- Job: bearing for one side of the knee hinge of a wearable chair. It sits in the side wall of the thigh piece and also keeps that wall off the shank's cheek.
- Datum: the wall's outer face, on the hinge axis.
- Wall: glass-filled nylon, 4.6 mm thick, up to 4.7 at the hole's upper edge. The hole is 18.0 mm, with a 0.3 mm lead-in outside, in a flat 23 mm across.
- Pin: hard-anodised aluminium, 15.8 mm, put in after this part.
- Cheek: its face lies 1.0 mm outside the datum and leans by 0.6 degrees.
- Load: 1,225 N radially while the wearer sits, with the hinge still; twice that in a hard landing. Light side thrust.
- Motion: 0 to 90 degrees; at every step up to about 65, nearly unloaded.
- No greasing; sweat and dust.
- Must stay in place before the pin is fitted.
- 40,000 a year.

The hinge runs dry on an anodised pin, so I choose acetal. One moulding serves as both bearing and thrust washer.

The bore is 16 mm, which gives the pin 0.2 mm of play. The barrel is 17.9 mm outside, leaving a wall of 0.95 mm. The thigh's wall backs it over 4.3 mm, so the pressure is 1,225 / (15.8 × 4.3) = 18 MPa. The flange covers the 23 mm flat and is 0.8 mm thick. That leaves 0.2 mm to the cheek at the axis, and still a little where the cheek leans in.

Two barbs, 5 mm wide, hold the bush behind the wall. They catch 4.8 mm under the flange, clear of the wall's thickest point, and span 18.6 mm. To pass the hole they must give 0.6 mm across, but the barrel has only 0.1 mm of room to go oval, so its thin wall dents inward by 0.3 mm under each barb. The bush has to be pushed home with a press. The wall bends most sharply beside the barbs, and I have no sum for the strain there, so the first mouldings must show that it springs back uncracked. If it doesn't, the barbs must be lowered to 0.2 mm, which still need 0.4 mm across. Once the pin is in, the bore can give only 0.2 mm, so the barbs can't come back through. At 40,000 a year this shape is moulded, with slides between flange and barbs.

CAD program (build123d, mm):

```python
"""Knee bush. Plain bearing and thrust washer in one, which clips into the thigh's wall"""

from build123d import *

SEAT = 0.1  # play, on the diameter, of a piece that is snapped into a hole
LEAD = 0.3  # lead-in chamfer of a hole
PIN_HOLE = 16
BUSH_D = 18
BUSH_L = 6.2
BUSH_FLANGE_D = 23
BUSH_FLANGE_T = 0.8
BUSH_GRIP, BUSH_BARB, BUSH_BARB_W = 4.8, 0.3, 5


def barbs(radius, high, catch, tip, width):
    """Two snap barbs on a round wall, toward +x and -x. Each stands so high at its catch, and runs out at its tip."""
    with BuildPart() as pair:
        with BuildSketch(Plane.XZ):
            Polygon((radius - 0.5, catch), (radius + high, catch), (radius + high, catch + (tip - catch) / 4), (radius - 0.5, tip), align=None)
        revolve(axis=Axis.Z)
        with Locations((0, 0, catch)):
            Box(4 * radius, width, 4 * abs(tip - catch), mode=Mode.INTERSECT)
    return pair.part


with BuildPart() as bush:
    Cylinder(BUSH_FLANGE_D / 2, BUSH_FLANGE_T, align=(Align.CENTER, Align.CENTER, Align.MIN))
    Cylinder((BUSH_D - SEAT) / 2, BUSH_L, align=(Align.CENTER, Align.CENTER, Align.MAX))
    chamfer(bush.edges().group_by(Axis.Z)[0], 0.3)
    Hole(PIN_HOLE / 2)
    chamfer([bush.edges().group_by(Axis.Z)[end].sort_by(SortBy.RADIUS)[0] for end in (0, -1)], LEAD)
    add(barbs(BUSH_D / 2, BUSH_BARB, -BUSH_GRIP, -BUSH_L, BUSH_BARB_W))

result = bush.part
```
